- Floor of a small polycarbonate water tank in a window robot. It holds the atomiser and carries the tank on the chassis.
- Datum: the atomiser's axis, at the level of the tank's rim.
- Tank rim: 1.5 mm wall. Outline x -17.2 to 16.7, back y 10.2, front from y -11.7 at the left to -10.7 at the right.
- Atomiser ring: soft, 18 mm across, 4.8 mm high when free. It is squeezed to 4 mm against a chassis face 5.5 mm below the datum, which takes about 50 N.
- A sponge neck, 11.4 mm across, passes down to the atomiser.
- Chassis posts: 6 mm across, tops 1.5 mm below the datum, at (21.5, -1.3) and (-21.5, -6.3), for 2.9 mm screws.
- It must not leak in any position.
- Number a year: 200,000.

The joint to the tank must stay tight for good, so the base is moulded in the tank's own polycarbonate and welded on ultrasonically. A ridge 0.4 mm high with an 80° point runs under the middle of the rim and melts first. Inside it, a 1.5 mm tongue locates the tank.

The plate is 1.5 mm thick, so it rests on the posts with its top at the rim's level. Below it a round pocket, 4 mm deep and about 18.2 mm wide, takes the atomiser's ring, and the posts' height sets its squeeze. An 11 mm hole grips the sponge's neck.

The ring pushes up with 50 N, about 25 N for each screw, some 22 mm away. A bare 1.5 mm ear would bend and ease the seal. Each ear therefore has a U-shaped rib, about 1.1 mm thick and 3 mm deep, which passes round the post and runs back toward the pocket.

The part in FreeCAD (millimetres):

```python
"""Tank base. The origin is the robot's middle, at the level of the glass; the brief's datum lies at (-13, -50.7, 28)."""

import math
import FreeCAD as App
import Part
from FreeCAD import Vector

PAD_X = 74                      # each pad's axis from the middle
RIM_R, WAIST_R = 71, 440        # the shell's rim: an arc round each pad, and a hollow arc on each side
DRAFT = 1
CLEAR_R = 1.6
WELD_TRAVEL = 0.4
TANK_X0 = -30
TANK_X1 = 3.5
TANK_FRONT_R = 66.8
TANK_BELLY_Y = -40.7
TANK_Z = 28
TANK_WALL = 1.5
NOZZLE = (-13, -50.7)
POCKET_R = 9.1
POCKET_H = 4
TANK_BASE_Z = TANK_Z - TANK_WALL
NOZZLE_Z = TANK_BASE_Z - POCKET_H
FEED_R = 5.5
TANK_SCREWS = [(8.5, -52), (-34.5, -57)]
TANK_EAR_R, TANK_EAR_ROOT, EAR_RIB = 4.6, 2, (1.2, 3, 10)       # the rib under each ear: thick, deep, and its reach from the screw


def slope(degrees):
    return math.tan(math.radians(degrees))


def outline(corners, grow=0.0, z=0.0):
    """A wire at height z from corners (x, y, radius) that run anticlockwise, with every side moved out by grow."""
    points, turns = [Vector(c[0], c[1], z) for c in corners], []
    for k, corner in enumerate(corners):
        a, b = (points[k] - points[k - 1]).normalize(), (points[(k + 1) % len(points)] - points[k]).normalize()
        left, half = math.copysign(1, a.cross(b).z), a.getAngle(b) / 2
        out = (a - b).normalize() * left
        tip, r = points[k] + out * (grow / math.cos(half)), corner[2] and max(corner[2] + left * grow, 0.3)
        turns.append((tip - a * (r * math.tan(half)), tip - out * (left * r * (1 / math.cos(half) - 1)), tip + b * (r * math.tan(half))))
    edges = []
    for turn, after in zip(turns, turns[1:] + turns[:1]):
        if (turn[0] - turn[2]).Length > 1e-6:
            edges.append(Part.Arc(*turn).toShape())
        edges.append(Part.LineSegment(turn[2], after[0]).toShape())
    return Part.Wire(edges)


def drafted(corners, z0, z1, grow=0.0, draft=DRAFT):
    """The outline from its root at z0 to z1, narrowing by the draft; a negative draft widens it."""
    return Part.makeLoft([outline(corners, grow, z0), outline(corners, grow - abs(z1 - z0) * slope(draft), z1)], True, True)


def rod(r, z0, z1, draft=DRAFT):
    """A round body on the nozzle's axis from z0 to z1 with radius r at z1, thicker at its root z0 by the draft."""
    root = r + abs(z1 - z0) * slope(draft)
    return Part.makeCone(root, r, abs(z1 - z0), Vector(*NOZZLE, z0), Vector(0, 0, z1 - z0))


def tank_plan(back_y):
    """The near tank from above; its front follows the waist."""
    reach = RIM_R + WAIST_R
    front = lambda x: math.sqrt((reach - TANK_FRONT_R) ** 2 - x * x) - math.sqrt(reach ** 2 - PAD_X ** 2)
    return [(TANK_X0, front(TANK_X0) + 0.2, 1.2), (TANK_X1, front(TANK_X1) + 0.2, 1.2), (TANK_X1, back_y, 4.5), (TANK_X0, back_y, 4.5)]


def ear(x, y):
    """A round-ended ear about the screw at x, y that runs into the plate."""
    inward = math.copysign(1, NOZZLE[0] - x)
    low, high = Vector(x, y - TANK_EAR_R, TANK_BASE_Z), Vector(x, y + TANK_EAR_R, TANK_BASE_Z)
    run = Vector(6 * inward, 0, 0)
    end = Part.Arc(high, Vector(x - inward * TANK_EAR_R, y, TANK_BASE_Z), low).toShape()
    sides = Part.makePolygon([low, low + run, high + run, high])
    return Part.Face(Part.Wire([end] + sides.Edges)).extrude(Vector(0, 0, TANK_WALL))


plan = tank_plan(TANK_BELLY_Y)
plate = Part.Face(outline(plan, 0.2, TANK_BASE_Z)).extrude(Vector(0, 0, TANK_WALL))
plate = plate.fuse([ear(x, y) for x, y in TANK_SCREWS]).removeSplitter()
# the upright edges where the ears meet the plate
roots = [e for e in plate.Edges if any(
    abs(abs(e.CenterOfMass.y - y) - TANK_EAR_R) < 0.01 and TANK_EAR_R - 1 < abs(e.CenterOfMass.x - x) < TANK_EAR_R + 1
    for x, y in TANK_SCREWS)]
plate = plate.makeFillet(TANK_EAR_ROOT, roots)

# a rib round the post under each ear carries the squeeze of the atomiser's ring to the screw
thick, deep, reach = EAR_RIB
horseshoe = lambda r, end, draft: drafted([(-r, -r, r - 0.1), (end, -r, 0), (end, r, 0), (-r, r, r - 0.1)], TANK_BASE_Z, TANK_BASE_Z - deep, draft=draft)
rib = horseshoe(TANK_EAR_R - 0.05, reach, DRAFT).cut(horseshoe(TANK_EAR_R - thick, reach + 1, -DRAFT))
ribs = [rib.rotated(Vector(0, 0, 0), Vector(0, 0, 1), 180 if x > NOZZLE[0] else 0).translated(Vector(x, y, 0)) for x, y in TANK_SCREWS]

# tongue that locates the tank for welding, and the 80 degree energy director under the middle of its rim; the horn bears on the base from below, within 6 mm of the seam
tongue = drafted(plan, TANK_Z, TANK_Z + 1.5, 0.12 - TANK_WALL, 5).cut(drafted(plan, TANK_Z, TANK_Z + 1.5, -1.1 - TANK_WALL, -3))
rim, ridge = 0.2 - TANK_WALL / 2, WELD_TRAVEL * slope(40) + 0.05
director = drafted(plan, TANK_Z, TANK_Z + WELD_TRAVEL, rim + ridge, 40).cut(drafted(plan, TANK_Z, TANK_Z + WELD_TRAVEL, rim - ridge, -40))

base = plate.fuse(ribs + [tongue, director, rod(POCKET_R + 1.1, TANK_BASE_Z, NOZZLE_Z)]).removeSplitter()
base = base.cut(rod(POCKET_R - 0.05, NOZZLE_Z, TANK_BASE_Z, 1.5))
base = base.cut(Part.makeCylinder(FEED_R, TANK_WALL, Vector(*NOZZLE, TANK_BASE_Z)))
for x, y in TANK_SCREWS:
    base = base.cut(Part.makeCylinder(CLEAR_R, TANK_WALL, Vector(x, y, TANK_BASE_Z)))

result = base.removeSplitter()
Part.show(result)
```
